In a robot's shoulder, this piece ties the reducer's fixed side to the turret and carries the motor. Distances run outward along the shoulder axis from the arm's mid-plane. The reducer's 100 mm disc ends at 46 mm, with six M8 threads on a 70 mm circle. The turret's face is at 66 mm, with a 146 mm bore and eight M6 threads on 161 mm. The motor seats at 62 mm: 50 mm pilot, 84 mm square flange, four M6 on 96 mm, and a 16 mm shaft with a 30 × 7 mm oil seal.

The turning hub holds a 130 mm lip seal between 39.5 and 45.5 mm, which needs a hard track. A 176 mm cover with four M4 screws on 161 mm closes the outside from 76 mm. Torque peaks at 330 N m, the reducer needs greasing in place, and 200 pieces are wanted yearly.

Reducer, turret, seal and motor share one axis, so one turned disc of 6061-T6 locates them all, and drilling and milling finish it.

The web between reducer and motor is 16 mm thick. The M8 heads lie under the motor's flange: 7.5 mm of metal below them and 8 mm of head leave them 0.5 mm below its face. The web also holds the shaft seal's pocket.

Outside, a 145.85 mm pilot enters the turret, and a 10 mm flange, 177 mm across, takes the eight M6 screws with their heads sunk under the cover. At the peak each carries 330 / (8 × 0.0805) = 512 N sideways, which friction holds.

Aluminium would wear under the lip seal. The nose is therefore turned to 129.3 mm, for a bonded steel sleeve of 0.3 mm wall. Two M6 grease ways pass through the web. The rim has 48 flutes, 1 mm deep, milled with a 5 mm cutter, since their centres lie 1.5 mm outside it.

CAD program (CadQuery, mm):

```python
"""Reducer bracket."""

import cadquery as cq

WIDE_PLAY = 0.15        # off the shaft at a pilot over 140 across
BOND = 0.1              # off the shaft at a bonded seat
SKIN = 0.3              # wall of the hard, ground wear sleeves that the lip seals run on
LEAD_IN = 0.5           # chamfer
PITCH = {2: 0.4, 2.5: 0.45, 3: 0.5, 4: 0.7, 5: 0.8, 6: 1, 8: 1.25, 10: 1.5, 16: 1.5}
CLEARANCE = {2: 2.4, 2.5: 2.9, 3: 3.4, 4: 4.5, 5: 5.5, 6: 6.6, 8: 9}
COUNTERBORE = {2: 4.2, 2.5: 5, 3: 6.2, 4: 8.2, 5: 10.2, 6: 11, 8: 14.5}
TURRET = dict(half=66)
SHOULDER = dict(rear_bore=146, entry=-52)
J2_REDUCER = dict(carrier=100, face=46)
BRACKET = dict(nose=130, low=39.5, floor=62, flange=177, t=10, recess=128, bore=26, flutes=48)  # only its fluted rim shows
LARGE = dict(t=6, pcd=96, count=4, screw=6, pilot=50)
SHAFT_SEAL = dict(d=30)

b, face, seat, c = BRACKET, J2_REDUCER["face"], TURRET["half"], LEAD_IN
low, floor, top = b["low"], b["floor"], seat + b["t"]

# z is where the heads sit, grip is what the screws clamp below that
J2_GREASE_PLUGS = dict(d=6, long=8, grip=0, pcd=114, count=2, z=floor, first=90 - SHOULDER["entry"])
J2_CARRIER_SCREWS = dict(d=8, grip=7.5, pcd=70, count=6, z=face + 7.5, first=0)
BRACKET_SCREWS = dict(d=6, grip=3.5, pcd=161, count=8, z=seat + 3.5, first=22.5)
SHOULDER_COVER_SCREWS = dict(d=4, pcd=161, count=4)
J2_MOTOR_SCREWS = dict(d=LARGE["screw"], long=14, grip=LARGE["t"], pcd=LARGE["pcd"], count=LARGE["count"],
                       z=floor + LARGE["t"], first=180 / LARGE["count"] - SHOULDER["entry"])


def bore(d, z0, z1, pcd, count, first=0):
    """A circle of round cutters from z0 up to z1."""
    return (
        cq.Workplane("XY", origin=(0, 0, z0))
        .polarArray(pcd / 2, first, 360, count)
        .circle(d / 2)
        .extrude(z1 - z0)
    )


def clearance(s, sunk):
    """Clearance holes for a set of screws, with counterbores that reach sunk above their heads' seats."""
    d, z, places = s["d"], s["z"], (s["pcd"], s["count"], s["first"])
    holes = bore(CLEARANCE[d], z - s["grip"], z, *places)
    return holes.union(bore(COUNTERBORE[d], z, z + sunk, *places))


def tapped(s):
    """Blind tapped holes for a set of screws, with the tap drill going on."""
    d, z, places = s["d"], s["z"], (s["pcd"], s["count"], s["first"])
    pitch = PITCH[d]
    end = z - s["long"] - 1.5 * pitch
    holes = bore(d, end, z - s["grip"], *places)
    return holes.union(bore(d - pitch, end - 2 * pitch, end, *places))


carrier = J2_REDUCER["carrier"] / 2
nose = (b["nose"] - 2 * SKIN - BOND) / 2
pilot = (SHOULDER["rear_bore"] - WIDE_PLAY) / 2
rim, recess, shaft = b["flange"] / 2, b["recess"] / 2, b["bore"] / 2
motor, seal = LARGE["pilot"] / 2, SHAFT_SEAL["d"] / 2

bracket = (
    cq.Workplane("XZ")
    .polyline([
        (carrier, low + c), (carrier + c, low),
        (nose - c, low), (nose, low + c),
        (nose, seat - 10),
        (pilot - c, seat - 10), (pilot, seat - 10 + c),
        (pilot, seat),
        (rim, seat),
        (rim, top - c), (rim - c, top),
        (recess + c, top), (recess, top - c),
        (recess, floor),
        (motor + c, floor), (motor, floor - c),
        (motor, floor - 2.5),
        (seal + c, floor - 2.5), (seal, floor - 2.5 - c),
        (seal, face + 2),
        (shaft, face + 2),
        (shaft, face),
        (carrier, face),
    ])
    .close()
    .revolve(360, (0, 0, 0), (0, 1, 0))
)

plugs, cover = J2_GREASE_PLUGS, SHOULDER_COVER_SCREWS
bracket = (
    bracket
    .cut(bore(5, seat, top, b["flange"] + 3, b["flutes"], 180 / b["flutes"]))
    .cut(clearance(J2_CARRIER_SCREWS, sunk=b["t"]))
    .cut(clearance(BRACKET_SCREWS, sunk=b["t"]))
    .cut(tapped(J2_MOTOR_SCREWS))
    # tapped holes for grease plugs, with the tap drill going right through
    .cut(tapped(plugs))
    .cut(bore(plugs["d"] - PITCH[plugs["d"]], low, floor, plugs["pcd"], plugs["count"], plugs["first"]))
    .cut(bore(cover["d"], seat, top, cover["pcd"], cover["count"]))
)

result = bracket
```
